This disc opens and shuts a DN100 water valve by turning 90 degrees about an upright stem. Measured from the point where the stem's axis crosses the pipe's, it closes a rubber-lined bore of 100 mm diameter, and the lining has flats 48 mm above and below, around the stem, that must also be sealed. The stem is 15.8 mm in diameter and passes right through; an 8 mm cross pin, parallel to the pipe when shut and 26 mm above the centre, ties the two together. Water at 5 to 90 °C presses from either side with 16 bar, or 17.6 bar on test, and the stem brings 59 Nm in service and 127 Nm if the disc jams against the air drive. Open, the disc swings into pipes of 100 mm bore that begin 26 mm from the centre. 3,000 are needed a year.

The disc needs a smooth edge that never rusts, and enough stiffness to carry the water from a single stem. I cast it in 316 stainless in sand, then machine the edge and bores.

The radius is 51 mm, so the edge enters the rubber by 1 mm. It is rounded to 5 mm, and 1.25 mm deep, so that no corner scrapes the lining. The hubs end at 49 mm and press 1 mm into the flats.

The plate is 6 mm thick. Beyond the central spine, 17.6 bar on 2,950 mm² gives 5.2 kN, acting 16.6 mm out: 86 Nm over a 99.5 × 6 mm section, or 144 MPa on average against about 205 MPa yield.

The spine is 31 mm deep along the pipe, which leaves 7.6 mm of metal on each side of the stem for the pin. Open, the disc is 88 mm tall where it enters the pipe, so it clears the 100 mm bore.

The part in CadQuery (millimetres):

```python
"""Disc."""

from math import sqrt
import cadquery as cq

IN = 25.4
BORE_D = 100
RING_D = 142
HUB_FLAT = 48
SQUEEZE = 1
DISC_R, DISC_H, DISC_T, DISC_RIM, DISC_BOSS_D, DISC_HUB_D = BORE_D / 2 + SQUEEZE, HUB_FLAT + SQUEEZE, 6, 8, 22, 25
DISC_BOSS_T, EDGE_R, EDGE_DEPTH = 31, 5, 1.25  # the boss along the pipe; the edge is rounded deeper than it enters the rubber
STEM_D = 5 / 8 * IN
PIN_D = 8
PIN_Z = 26


def disc_casting(stock=2):
    half = [(0, DISC_T / 2), (DISC_R - 7, DISC_T / 2), (DISC_R - 4, DISC_RIM / 2), (DISC_R + stock, DISC_T / 2 - 0.5)]
    boss = [(DISC_BOSS_D / 2 - 1, DISC_H - 9), (DISC_HUB_D / 2, DISC_H - 5), (DISC_HUB_D / 2, DISC_H - 1.5), (DISC_HUB_D / 2 - 1.5 - stock, DISC_H + stock), (0, DISC_H + stock + 0.5)]
    plate = (
        cq.Workplane("XY")
        .polyline(half + [(DISC_R + stock + 0.2, 0)] + [(r, -y) for r, y in half[::-1]])
        .close()
        .revolve(360, (0, 0, 0), (0, 1, 0))
    )
    hub = (
        cq.Workplane("XZ")
        .polyline([(r, -z) for r, z in boss[::-1]] + boss)
        .close()
        .revolve(360, (0, 0, 0), (0, 1, 0))
        .edges("%CIRCLE")
        .filter(lambda e: abs(abs(e.Center().z) - (DISC_H - 1.5)) < 0.01)
        .fillet(3)
    )
    spine = (
        cq.Workplane("XY", origin=(0, 0, -(DISC_H - 5.5)))
        .slot2D(DISC_BOSS_T, DISC_BOSS_D + 0.4, 90)
        .extrude(2 * (DISC_H - 5.5))
        .faces("|Z")
        .edges()
        .fillet(4)
    )
    return plate.union(hub).union(spine)


edge_x = DISC_R - EDGE_DEPTH
edge_y = sqrt(EDGE_R**2 - (EDGE_R - EDGE_DEPTH) ** 2)
turned = (
    cq.Workplane("XY")
    .moveTo(0, -DISC_BOSS_T)
    .lineTo(edge_x, -DISC_BOSS_T)
    .lineTo(edge_x, -edge_y)
    .threePointArc((DISC_R, 0), (edge_x, edge_y))
    .lineTo(edge_x, DISC_BOSS_T)
    .lineTo(0, DISC_BOSS_T)
    .close()
    .revolve(360, (0, 0, 0), (0, 1, 0))
)

result = (
    disc_casting()
    .intersect(cq.Workplane("XY").box(RING_D, RING_D, 2 * DISC_H))
    .intersect(turned)
    .cut(cq.Workplane("XY").cylinder(2 * DISC_H + 2, STEM_D / 2))
    .cut(cq.Workplane("XZ", origin=(0, 0, PIN_Z)).cylinder(DISC_BOSS_T + 2, PIN_D / 2))
)
```
